- Inner frame and front and rear panels of a small valve controller, 2 kg complete.
- Datum: x from the middle, y from the sleeve's front, z from its underside.
- A sleeve in two halves closes on it from left and right, 80 x 150 x 216 outside, wall 1.5, inner corner radius 2.5; the halves stay 1 mm apart.
- Front, at x, z: 16 mm switches ±20.5, 196; 12 mm air unions ±20.5, 18; 40 mm gauge 0, 92; 30 mm regulator 0, 46; 14 x 30 display 19.5, 149; four 7 mm keys at x −9.5, pitch 12.5 about z 149; board screws M3 at x −10 and 23, z 120 and 178.
- Rear, x 0: C14 inlet with fuse drawer z 185, cut-out 27.5 x 32, M3 at x ±20; 12 mm fittings z 100 and 30.
- Left: mounting feet M4 at y 40 and 110, z 25 and 191; air valve M3 at y 65 and 89, z 76; power supply M3 at y 41 and 127, z 140; M4 earth stud at y 85, z 198.
- Right sleeve half: M3 at y 12 and 138, z 25 and 191.
- Yearly: 400.

All fittings sit on the front, the rear or the left, so one strip of 1.5 mm steel, folded into a U, holds everything and leaves the right side open for wiring. Laser cutting makes its many openings without a tool, which suits 400 a year.

The U is 77 wide, the room between the sleeve's walls. Its panels stand 2 mm inside the sleeve's ends. On the open side both panels end in 16 mm lips, which carry the nuts for the sleeve's screws.

The panels are 212 high in the middle, 0.5 mm short of the sleeve at top and bottom. Near the folds, and along the left wall, the height drops to 207.6 to clear the sleeve's rounded corners.

Feet, air valve and supply fasten to pressed-in nuts and studs, so nothing has to be held on the far side of the wall. Their holes and the earth point are masked before powder coating.

The earth point earths the chassis only. The sleeve's halves are painted steel too, and nothing bonds them, though 230 V runs inside. The sleeve's designer is asked to press an M4 x 12 stud into each half before the controller is made, with bare metal around it; a 1.5 mm² earth lead runs from each stud to the earth point. The right half's stud sits in its top, midway between the lips. In the left half's top a stud would hit the chassis's left wall, which ends only 2.7 mm below, as the half closes. That stud therefore sits in the half's side at y 85, z 178, and a 6 mm hole in the left wall lets it through. Its nut clamps the lead's terminal against this wall, so the hole's rim is masked too.

The part in build123d (millimetres):

```python
"""Chassis. Front panel, left wall and rear panel in one fold."""

import itertools
from build123d import *

UP = (0, 0, 1)
LEFT = (-1, 0, 0)
RIGHT = (1, 0, 0)
FRONT = (0, -1, 0)
BACK = (0, 1, 0)


def pm(size, about=0):
    """The two places that lie a size to either side."""
    return (about - size, about + size)


def grid(*axes):
    """Every combination of the coordinates; each is one number or several."""
    return list(itertools.product(*[a if isinstance(a, (tuple, list)) else (a,) for a in axes]))


def row(count, pitch, about=0):
    return tuple(about + (k - (count - 1) / 2) * pitch for k in range(count))


CLEAR = {3: 3.4, 4: 4.5, 5: 5.5, 6: 6.6, 8: 9}
CLINCH_HOLE = {3: 4.2, 4: 5.4}
INLET_CUT = (27.5, 32)
INLET_HOLES = pm(20)
SHEET = 1.5
CASE = (80, 150, 216)
PANEL_IN, LIP, FOLD_GAP = 2, 16, 0.5
CASE_FEET, CASE_SCREWS = grid((40, 110), (25, 191)), grid((12, 138), (25, 191))  # y, z
CASE_SWITCHES, CASE_OUTLETS, CASE_GAUGE_Z, CASE_KNOB_Z = grid(pm(20.5), 196), grid(pm(20.5), 18), 92, 46
TIMER_POSTS = grid((-10, 23), (120, 178))
TIMER_KEYS, DISPLAY_AT, DISPLAY = grid(-9.5, row(4, 12.5, 149)), (19.5, 149), (14, 30)
CASE_INLET_Z, CASE_TRIGGER_Z, CASE_AIR_Z = 185, 100, 30
SOLENOID_AT, SOLENOID_HOLES, SMALL_SUPPLY_AT, SMALL_SUPPLY_HOLES, CASE_EARTH = (77, 76), pm(12), (84, 140), pm(43), (85, 198)  # y, z
SLEEVE_EARTH, SLEEVE_EARTH_WAY = (85, 178), 6  # y, z of the earth stud in the sleeve's left half, and the hole that lets it through


def aimed(points, out=UP, frame=Location()):
    """Places at the points of a frame, with their z along out."""
    return [frame * Location(Plane(p, x_dir=BACK if abs(out[0]) > 0.9 else RIGHT, z_dir=out)) for p in points]


def upright(points, y):
    return [(x, y, z) for x, z in points]


def sideways(points, x):
    return [(x, y, z) for y, z in points]


def around(centres, pattern):
    return [(x + a, y + b) for x, y in centres for a, b in pattern]


def outline(points, plane=Plane.XY):
    """A sketch through corners (x, y) or (x, y, radius)."""
    turn = sum(a[0] * b[1] - b[0] * a[1] for a, b in zip(points, points[1:] + points[:1]))
    with BuildSketch(plane) as sketch:
        Polygon(*[p[:2] for p in (points if turn > 0 else points[::-1])], align=None)
        for x, y, radius in (p for p in points if len(p) == 3):
            fillet(sketch.vertices().sort_by_distance((x, y, 0))[0], radius)
    return sketch.sketch


def block(xs, ys, zs, mode=Mode.ADD):
    with Locations((min(xs), min(ys), min(zs))):
        Box(*(abs(b - a) for a, b in (xs, ys, zs)), align=Align.MIN, mode=mode)


def rod(d, z0, z1, mode=Mode.ADD):
    with Locations((0, 0, (z0 + z1) / 2)):
        Cylinder(d / 2, abs(z1 - z0), mode=mode)


def slab(size, radius, points, out, depth, mode=Mode.ADD):
    """Rounded rectangles at the points, drawn along out by depth."""
    with BuildSketch(*[Plane(p) for p in aimed(points, out)]) as sketch:
        RectangleRounded(*size, radius)
    extrude(sketch.sketch, depth, dir=out, mode=mode)


def window(size, radius, points, out, depth):
    slab(size, radius, points, out, -depth, Mode.SUBTRACT)


def drill(d, points, out, depth):
    """Holes that open toward out at the points."""
    with Locations(*aimed(points, out)):
        rod(d, -depth, 0, Mode.SUBTRACT)


def inlet_cut_out(at, out, depth):
    window(INLET_CUT, 1.5, [at], out, depth)
    drill(CLEAR[3], [(at[0] + x, at[1], at[2]) for x in INLET_HOLES], out, depth)


CHASSIS_X, REAR_PANEL_Y = CASE[0] / 2 - SHEET, CASE[1] - PANEL_IN
CASE_STUDS = around([SOLENOID_AT], grid(SOLENOID_HOLES, 0)) + around([SMALL_SUPPLY_AT], grid(SMALL_SUPPLY_HOLES, 0))

t, x, front, rear, height = SHEET, CHASSIS_X, PANEL_IN, REAR_PANEL_Y, CASE[2]
outer = [(x, front + LIP), (x, front, 2 * t), (-x, front, 2 * t), (-x, rear, 2 * t), (x, rear, 2 * t), (x, rear - LIP)]
inner = [(x - t, rear - LIP), (x - t, rear - t, t), (t - x, rear - t, t), (t - x, front + t, t), (x - t, front + t, t), (x - t, front + LIP)]
with BuildPart() as part:
    extrude(outline(outer + inner, Plane.XY.offset(4.2)), height - 8.4)
    for y in (front, rear - t):
        block(pm(x - 2 * t - 0.5), (y, y + t), (t + FOLD_GAP, height - t - FOLD_GAP))
    for d, points in ((16.2, CASE_SWITCHES), (12.2, CASE_OUTLETS), (40.4, [(0, CASE_GAUGE_Z)]), (30.4, [(0, CASE_KNOB_Z)]), (7.6, TIMER_KEYS), (CLEAR[3], TIMER_POSTS)):
        drill(d, upright(points, front), FRONT, t)
    window((DISPLAY[0] + 0.8, DISPLAY[1] + 0.8), 0.5, upright([DISPLAY_AT], front), FRONT, t)
    inlet_cut_out((0, rear, CASE_INLET_Z), BACK, t)
    drill(12.2, grid(0, rear, (CASE_TRIGGER_Z, CASE_AIR_Z)), BACK, t)
    drill(3, sideways(CASE_STUDS, -x), LEFT, t)  # for pressed studs
    drill(CLINCH_HOLE[4], sideways(CASE_FEET, -x), LEFT, t)
    drill(4, sideways([CASE_EARTH], -x), LEFT, t)
    drill(SLEEVE_EARTH_WAY, sideways([SLEEVE_EARTH], -x), LEFT, t)  # rim left bare
    drill(CLINCH_HOLE[3], sideways(CASE_SCREWS, x), RIGHT, t)

result = part.part
```
